A small display panel closes an opening in a robot's cast base, and the joint needs a seal against dust and a damp cloth. Datum: the opening's centre.
- Opening: 58 x 42, corner radius 4, with cast edges.
- Panel: 78 x 60 and only 3 thick, in plastic that bends easily between its screws.
- Four round stops, 6 across, stand on the panel's back at the corners of a 68 x 50 rectangle. They hold it 1.25 from the base, with a screw through each.
- The seal must stay in place on the panel while it is fitted, without glue.
- It should still press on both faces after years of creep.

One for each robot, 400 a year.

The panel is too limp for solid rubber, which would bow it out between the screws and leak there. I use soft closed-cell EPDM sponge instead, of a grade that needs 14 to 35 kPa at 25% squeeze. The frame's area is about 850 mm², so that is 30 N at most on the whole panel at that squeeze, and somewhat more as fitted.

Sheet 2 mm thick in the 1.25 gap is squeezed by 37%, which leaves something in hand for creep and for some bowing.

The frame is 4 wide, and its inner edge keeps 1 mm back from the cast opening. That makes it 68 x 52 outside. With corners of 9 it just nests between the four stops, which locate it without glue. It is a flat shape with no holes, cut in one stroke on a steel-rule die.

The part in OpenSCAD (millimetres):

```openscad
// Panel gasket. A frame of soft closed-cell EPDM sponge, ASTM D1056 2A1, that nests between the bezel's stops.

$fn = 96;

PANEL_OPENING = [58, 42];
SPONGE_T = 2;
SPONGE_W = 4;
SPONGE_MARGIN = 1;

eps = 0.01;

module rounded(size, radius) {
    offset(r = radius)
        square([size.x - 2 * radius, size.y - 2 * radius], center = true);
}

module around(margin) {
    rounded([for (side = PANEL_OPENING) side + 2 * margin], 4 + margin);
}

difference() {
    linear_extrude(SPONGE_T)
        around(SPONGE_MARGIN + SPONGE_W);
    translate([0, 0, -eps])
        linear_extrude(SPONGE_T + 2 * eps)
            around(SPONGE_MARGIN);
}
```
